Main body of a 2 in quick hose coupling for oil and water outdoors; 20,000 a year. Heights (h) run from the mouth, radii (r) from the axis, in mm.

- Adapter entering the mouth: diameter 63.0.
- Gasket: 66.7 x 50.8 x 6.35, on a flat seat at h 46.8; changed by hand, must not fall out.
- Two opposed cam levers, 10 thick, on pins at r 37, h 21.5. Pins: 6.45 diameter, 34.5 long, one end knurled to 6.75 for 5 mm.
- Lever stops. Open: its back lies through r 34.9, h 10.3, falling 10.5° outward. Shut: its shoulder lies from r 27.9, h 26.9 to r 40.1, h 34.8.
- Load per pin: 3.25 kN at 10 bar, 4.4 kN at the 15 bar proof, 45° outward and toward the mouth.
- Hose: bore 50.8, two band clamps up to 20 wide.
- Clear passage at least 36; length at most 175.

Ears, windows, barbs and a long bore at 20,000 a year call for pressure die casting, in aluminium A380. The die parts in the plane of the levers, so the ears taper 10° and the bore narrows at 1° a side to 40.6 mm where two cores meet.

The socket is then turned to 63.5 mm, with a 67 mm recess that traps 1.6 mm of the gasket's rim. The pin holes are reamed to 6.5 mm from the same faces, because their distance from the gasket's seat, 25.3 mm, sets its squeeze.

The ears are 15.5 mm apart at the pins to keep them thin enough to cast sound. Bosses close the gap to 10.8 mm and support each pin beside its lever. The window's sill and a bevel above it are the two stops. The sill's lip is bevelled to relieve the most stressed corner, which has little to spare at proof.

The 85 mm tail has two 52.4 mm barbs, each with about 27 mm of serrated length for a clamp.

CAD program (CadQuery, mm):

```python
"""Body."""

from math import radians, tan
import cadquery as cq

SOCKET_BORE, LEAD_IN, MOUTH_CHAMFER = 63.5, 1, 0.5
SEAT_Z = 46.8  # with the pins' play taken up, the shut cams squeeze the gasket (60 Shore A) by 0.9 mm
RECESS_D, RECESS_W = 67, 6.4  # undercut that traps the gasket's rim
RIM_D, RIM_Z, RIM_SLOPE = 74, 5.3, 3.2
WALL_D = 69.5
BAND_D, BAND_Z, BAND_SLOPE, BAND_R = 74.5, 37.7, 2.4, 2
SHOULDER_Z, SHOULDER_RISE = 50.7, 0.7
NECK_D, NECK_R = 49.2, 4.5
COLLAR_D, COLLAR_Z, COLLAR_T, COLLAR_DRAFT = 56.5, 65.6, 3.6, 0.3
EDGE_R = 0.8
ROOT_D, TIP_D = 49.5, 49
SERRATION_D, SERRATION_L = 50.7, 9.4
BARB_D, BARB_L = 52.4, 14.3
TOOTH_BACK = 0.8  # the back of each tooth slopes, for draft
TEETH = 2 * (3 * [(SERRATION_D, SERRATION_L)] + [(BARB_D, BARB_L)])
SHANK_Z = COLLAR_Z + COLLAR_T + COLLAR_DRAFT
HEIGHT = SHANK_Z + sum(length for _, length in TEETH)
BORE, FLARE_D, FLARE_L = 42.4, 44.6, 5
CORE_DRAFT = 1  # the bore narrows from both ends to where the two cores meet
WAIST_Z = (SEAT_Z + HEIGHT - FLARE_L) / 2
WAIST_D = BORE - 2 * (WAIST_Z - SEAT_Z) * tan(radians(CORE_DRAFT))
THROAT = 2  # chamfer from the seat into the bore
PIN_X, PIN_Z, PIN_HOLE, PIN_SINK = 37, 21.5, 6.5, 7
EAR_X, EAR_R, EAR_W, EAR_DRAFT, EAR_ROOT_R = 21.6, 24.7, 34.5, 10, 2
BOSS_GAP, BOSS_H, BOSS_R = 10.8, 12, 5  # bosses inside the ears guide the cam and carry the pin close beside it
WINDOW_W, WINDOW_DRAFT, WINDOW_R = 15.5, 2, 2.5  # round the bosses the ears are relieved, so that they cast sound
SILL_L, SILL_BEVEL = 4.5, 35  # the sill carries the open handle this far past the pivot, then its lip is bevelled
SLOT_Z = 42  # the slot runs out above the ears
LINTEL_Z = 31.5  # the window's upper wall at the bore
ARM_DROOP, ARM_LEAN = 10.5, 2  # open, below the horizontal; shut, toward the shank, with 75 between the tips for hose and ferrule
SHUT = ARM_DROOP + 90 + ARM_LEAN
HANDLE_IN = 3.6
HANDLE_OUT = 11.4
HANDLE_X = 13.2  # foot of the cam's shoulder, which is flat to clear the adapter and seat on the lintel
CAM = [  # corners of the cam track: x, z, radius
    (5.7, 8.9, 6.5),  # locking rise, over 34 degrees; it ends 0.14 past its high point, so the gasket holds the arm shut
    (-2.6, 9.1, 4.5),  # low rise of the detent, 50 degrees from shut: the adapter is captive, the gasket lightly pressed
    (-6.2, 5.5, 3),  # nose and ramp that draw the adapter in, then the flat that clears the bore
]
ARM_AT = cq.Location((PIN_X, 0, PIN_Z), (0, 1, 0), ARM_DROOP)
ARM_SHUT = ARM_AT * cq.Location((0, 0, 0), (0, 1, 0), -SHUT)


def profile(corners):
    """A face from corners (x, y) or (x, y, radius)."""
    points = [corner[:2] for corner in corners]
    sketch = cq.Sketch().polygon(points + points[:1])
    for x, y, radius in (corner for corner in corners if len(corner) == 3):
        sketch = sketch.reset().vertices(cq.selectors.NearestToPointSelector((x, y, 0))).fillet(radius)
    return sketch.reset()


def above(plane):
    """A block that fills the room above a plane."""
    return cq.Workplane(plane).rect(2 * HEIGHT, 2 * HEIGHT).extrude(2 * HEIGHT)


def outside_corners(mouth_z):
    """The body's outer half section."""
    corners = [
        (0, mouth_z), (RIM_D / 2, mouth_z), (RIM_D / 2, RIM_Z, EDGE_R), (WALL_D / 2, RIM_Z + RIM_SLOPE, EDGE_R),
        (WALL_D / 2, BAND_Z - BAND_SLOPE, EDGE_R), (BAND_D / 2, BAND_Z, EDGE_R), (BAND_D / 2, SHOULDER_Z, BAND_R),
        (NECK_D / 2, SHOULDER_Z + SHOULDER_RISE, NECK_R), (NECK_D / 2, COLLAR_Z - COLLAR_DRAFT, EDGE_R),
        (COLLAR_D / 2, COLLAR_Z, EDGE_R), (COLLAR_D / 2, COLLAR_Z + COLLAR_T, EDGE_R), (SERRATION_D / 2, SHANK_Z, EDGE_R),
    ]
    z = SHANK_Z + SERRATION_L
    for crest_d, length in TEETH[1:]:
        corners += [(ROOT_D / 2, z - TOOTH_BACK), (crest_d / 2, z)]
        z += length
    return corners + [(TIP_D / 2, HEIGHT, EDGE_R), (0, HEIGHT)]


def slot(reach=2 * PIN_X):
    """The room between the right ears. The open handle lies on its sloping sill."""
    draft = tan(radians(WINDOW_DRAFT))
    ends = [(x, WINDOW_W / 2 + (x - PIN_X) * draft) for x in (SOCKET_BORE / 2 - 3, reach)]
    channels = []
    for slope in (0, SILL_BEVEL):
        sill = ARM_AT * cq.Location((SILL_L, 0, -HANDLE_OUT), (0, 1, 0), slope)
        channels.append(
            cq.Workplane("XY", origin=(0, 0, -SLOT_Z))
            .polyline([(x, -y) for x, y in ends] + ends[::-1])
            .close()
            .extrude(2 * SLOT_Z)
            .intersect(above(cq.Plane(sill)))
            .faces("<Z")
            .edges("not |Y")
            .fillet(WINDOW_R)
        )
    return channels[0].union(channels[1])


def window():
    """The slot, less the lintel that stops the shut arm, and less the bosses round the pin."""
    root, corner = (
        cq.Vector((ARM_SHUT * cq.Location((x, 0, z))).toTuple()[0])
        for x, z in ((HANDLE_X, -HANDLE_IN), CAM[0][:2])
    )
    bevel = cq.Plane(root, root - corner, (root - corner).cross(cq.Vector(0, 1, 0)))
    lintel = (  # the band, carried down to a bevel that the cam's shoulder seats on
        cq.Workplane("XY", origin=(0, 0, LINTEL_Z))
        .cylinder(SHOULDER_Z - LINTEL_Z, BAND_D / 2, centered=(True, True, False))
        .intersect(above(bevel))
    )
    flare = (PIN_X + BOSS_H / 2) * tan(radians(WINDOW_DRAFT))
    boss = [(-PIN_X, BOSS_H / 2 + flare), (BOSS_H / 2, BOSS_H / 2, BOSS_R)]
    boss_at = cq.Location((PIN_X, BOSS_GAP / 2, PIN_Z), (0, 0, 1), WINDOW_DRAFT) * cq.Location((0, 0, 0), (1, 0, 0), -90)
    bosses = (
        cq.Workplane(cq.Plane(boss_at))
        .placeSketch(profile([(x, -y, *rest) for x, y, *rest in boss] + boss[::-1]))
        .extrude(BOSS_GAP)
        .mirror("XZ", union=True)
    )
    # where the lintel and the bosses meet the sides
    roots = cq.selectors.BoxSelector(
        (SOCKET_BORE / 2 - 2, -WINDOW_W, PIN_Z - BOSS_H / 2 - 1),
        (PIN_X + BOSS_H, WINDOW_W, SLOT_Z - 1),
    )
    return slot().cut(lintel.union(bosses)).faces("<Y or >Y").edges(roots).fillet(EDGE_R)


def body_outside(mouth_z=0):
    """The body with its ears and windows, before it is hollowed."""
    ears = (
        cq.Workplane("XZ")
        .center(EAR_X, PIN_Z)
        .circle(EAR_R)
        .extrude(EAR_W / 2, taper=EAR_DRAFT)
        .faces("<Y")
        .edges()
        .fillet(EDGE_R)
        .mirror("XZ", union=True)
        .intersect(
            cq.Workplane("XY", origin=(EAR_X, 0, mouth_z))
            .box(2 * EAR_R, 2 * EAR_W, 4 * EAR_R, centered=(False, True, False))
        )
        .mirror("YZ", union=True)
    )
    shell = cq.Workplane("XZ").placeSketch(profile(outside_corners(mouth_z))).revolve(360, (0, 0, 0), (0, 1, 0))
    roots = (  # blends from the ears into the wall
        cq.Workplane("XY", origin=(0, 0, RIM_Z))
        .circle(WALL_D / 2)
        .extrude(BAND_Z - RIM_Z)
        .union(
            cq.Workplane("XY", origin=(0, 0, RIM_Z))
            .rect(SOCKET_BORE + 1, EAR_W)
            .extrude(BAND_Z - RIM_Z)
        )
        .edges("|Z")
        .filter(lambda e: abs(e.Center().x) < SOCKET_BORE / 2)
        .fillet(EAR_ROOT_R)
    )
    room = window()
    return ears.union(shell).union(roots).cut(room).cut(room.rotate((0, 0, 0), (0, 0, 1), 180))


hollow = (  # socket, gasket recess, seat and bore
    cq.Workplane("XZ")
    .polyline([
        (0, 0), (SOCKET_BORE / 2 + LEAD_IN, 0), (SOCKET_BORE / 2, LEAD_IN), (SOCKET_BORE / 2, SEAT_Z - RECESS_W),
        (RECESS_D / 2, SEAT_Z - RECESS_W), (RECESS_D / 2, SEAT_Z), (BORE / 2 + THROAT, SEAT_Z), (BORE / 2, SEAT_Z + THROAT),
        (WAIST_D / 2, WAIST_Z), (BORE / 2, HEIGHT - FLARE_L), (FLARE_D / 2, HEIGHT), (0, HEIGHT),
    ])
    .close()
    .revolve(360, (0, 0, 0), (0, 1, 0))
)

body = body_outside().faces("<Z").edges().chamfer(MOUTH_CHAMFER).cut(hollow)

result = (
    body.copyWorkplane(cq.Workplane("XZ", origin=(0, -EAR_W / 2, 0)))
    .pushPoints([(PIN_X, PIN_Z), (-PIN_X, PIN_Z)])
    .cskHole(PIN_HOLE, PIN_SINK, 90)
)
```
